Behind a dark tinted cover, 30 small lamps on a circuit board form a clock. Without a mask their light runs together. We need one that shows crisp strokes.

Datum: centre of the board, on its top face, mm. The four digits are centred at x ±5.6 and ±14.2, y 2.2. In each, three lamps for level strokes lie at 0 and ±4.4 in y from the digit's centre, and four for upright strokes at ±2.6 in x and ±2.2 in y. The colon's two lamps are at x 0, y 0 and 4.4.

The cover's underside is 2.3 above the board. The board is 1 thick, lies flat on a plastic deck and has two 1.6 holes at (±19.6, 4.5). The cover is screwed down afterwards, so the mask needs no fastening of its own. 60,000 a year.

Each lamp gets its own cell, so its light leaves as one stroke. The mask is a black ABS plate, because black walls absorb stray light, and 30 small windows in one piece call for a moulding.

It is 2.2 mm thick. That leaves 0.1 mm under the cover: too little for light to creep across. A 1 mm board may come out 0.1 mm thicker, and then the cover touches the mask. That does no harm: the mask's walls carry the load past the lamps, and the board lies flat on its deck.

The cells are 2.8 x 1.3 mm at the board. At the lamps' spacing this leaves walls of about 0.55 mm where strokes meet. Longer strokes would join up better but make those walls too thin to fill. With straight sides the moulding would grip its 30 cores, so the cells have 1° of draft on each side. They narrow toward the cover to 2.72 x 1.22 mm, which only thickens the walls.

Two 1.5 mm pegs, 0.9 mm long, drop into the board's holes and line the cells up with the lamps. They end just short of the board's far side. The cover shuts the mask in. The plate is 42.6 x 12.4 mm, just enough to surround digits and pegs.

The part in CadQuery (millimetres):

```python
"""Display mask. A cell round each lamp keeps its light to one stroke under the band, which is the tinted cover."""

import cadquery as cq

DECK_TOP = 76.5
BAND = 79.8
DIGITS, DIGIT_Y, SEGMENT, MASK_PEGS, MASK_HOLE = (-14.2, -5.6, 5.6, 14.2), 2.2, (2.6, 2.2), ((19.6, 4.5), (-19.6, 4.5)), 1.6  # the clock display under the band


def segments():
    """The display's lamps: places on the circuit board of the level strokes and of the upright ones."""
    (w, h), y = SEGMENT, DIGIT_Y
    level = [(x, y + dy) for x in DIGITS for dy in (2 * h, 0, -2 * h)]
    upright = [(x + dx, y + dy) for x in DIGITS for dx in (-w, w) for dy in (-h, h)]
    colon = [(0, y + h), (0, y - h)]
    return level, upright + colon


level, upright = segments()

mask = (
    cq.Workplane("XY")
    .moveTo(0, DIGIT_Y)
    .rect(2 * MASK_PEGS[0][0] + 3.4, 12.4)
    .extrude(BAND - DECK_TOP - 1.1)
    .edges("|Z")
    .fillet(1)
)

# the cells narrow toward the band, so that the moulding comes off its cores
mask = mask.cut(cq.Workplane("XY").pushPoints(level).rect(2.8, 1.3).extrude(3, taper=1))
mask = mask.cut(cq.Workplane("XY").pushPoints(upright).rect(1.3, 2.8).extrude(3, taper=1))

pegs = cq.Workplane("XY", origin=(0, 0, -0.9)).pushPoints(MASK_PEGS).circle((MASK_HOLE - 0.1) / 2).extrude(1.9)

result = mask.union(pegs)
```
